Each thigh of an armoured robot carries a bold round boss at its side, like the hub of a machine. It sits on a flat round seat 36 mm across, in whose centre is a hole 6.5 mm wide and 4.4 mm deep; around the seat the surface curves away, and 27 mm from the centre it lies up to about 7 mm below the seat. Passing visitors and the robot's own hands may knock against it, and two per robot make 100 a year.

A boss that looks like a hub has to be larger than its seat. But at 54 mm across its rim would stand up to 7 mm clear of the surface, and a sleeve or strap could catch behind an overhang of 9 mm. So I make it 40 mm across. It overhangs the 36 mm seat by 2 mm all round and hides it. With a flat underside the rim would still stand about 4 mm clear of the surface in places, and this ledge could hold a hem or a cord. So the underside of the overhang slopes at 45 degrees and lets them slide off, though this lifts the rim's edge to about 6 mm clear. That leaves the rim 3 mm thick at its edge, stiff enough for a knock.

From the rim the section steps in and rises to a ring about 15 mm above the seat, with a slightly domed face sunk inside it. Edges are rounded by about 1 mm, so that none is sharp to the hand. Only the profile's corner on the axis stays unrounded there, since rounding it would leave a pit 2 mm wide and 1 mm deep in the middle of that face.

A peg 6 mm thick and 3 mm long drops into the hole. It centres the boss while the glue sets and stops short of the bottom, so that the flat back can take the glue. The corner at the peg's root is left sharp: a 1 mm fillet there would meet the edge of the hole and hold the back 0.34 mm off the seat.

The shape could be turned, but it is sintered in PA12 with the rest of the armour and takes the same paint. It is solid and weighs about 14 g, so hollowing it would save little.

The part in build123d (millimetres):

```python
"""Thigh disc."""

import math
from build123d import *

PEG_D = 6
THIGH_DISC_D = 40
SEAT_D = 36  # the seat on the thigh; beyond it the disc's underside slopes, so that no sleeve catches


def sin(degrees):
    return math.sin(math.radians(degrees))


def cos(degrees):
    return math.cos(math.radians(degrees))


def outline(points, r=0, sharp=()):
    """A flat face through points, its corners rounded by r where the sides leave room, but for those in sharp."""
    points, edges, ends = [Vector(p) for p in points], [], []
    for a, b, c in zip(points[-1:] + points, points, points[1:] + points[:1]):
        u, v = (a - b).normalized(), (c - b).normalized()
        angle = u.get_angle(v) / 2
        back = min(r * cos(angle) / sin(angle), 0.48 * (a - b).length, 0.48 * (c - b).length) if angle < 89 and (b.X, b.Y) not in sharp else 0
        ends.append((b + u * back, b + v * back))
        edges.append([Edge.make_tangent_arc(b + u * back, -u, b + v * back)] if back else [])
    face = Face(Wire([e for k, arc in enumerate(edges) for e in (*arc, Edge.make_line(ends[k][1], ends[(k + 1) % len(ends)][0]))]))
    return face if face.normal_at().Z > 0 else -face


def turned(profile, plane=Plane.XY, r=0, sharp=()):
    """A profile of (radius, z) points revolved about the plane's normal."""
    return plane * Solid.revolve(Plane.XZ * outline(profile, r, sharp), 360, Axis.Z)


def join(*solids):
    add(list(solids), clean=False)


r = THIGH_DISC_D / 2
sharp = [(0, -3), (PEG_D / 2, 0), (0, 14.5)]  # on the axis, and at the peg's root, where a fillet would ride on the hole's edge
with BuildPart() as disc:
    join(turned([(0, -3), (PEG_D / 2, -3), (PEG_D / 2, 0), (SEAT_D / 2, 0), (r, r - SEAT_D / 2), (r, 5), (r - 3, 6), (r - 4, 12), (r - 10, 15), (r - 12, 13.5), (0, 14.5)], r=1, sharp=sharp))

result = disc.part
```
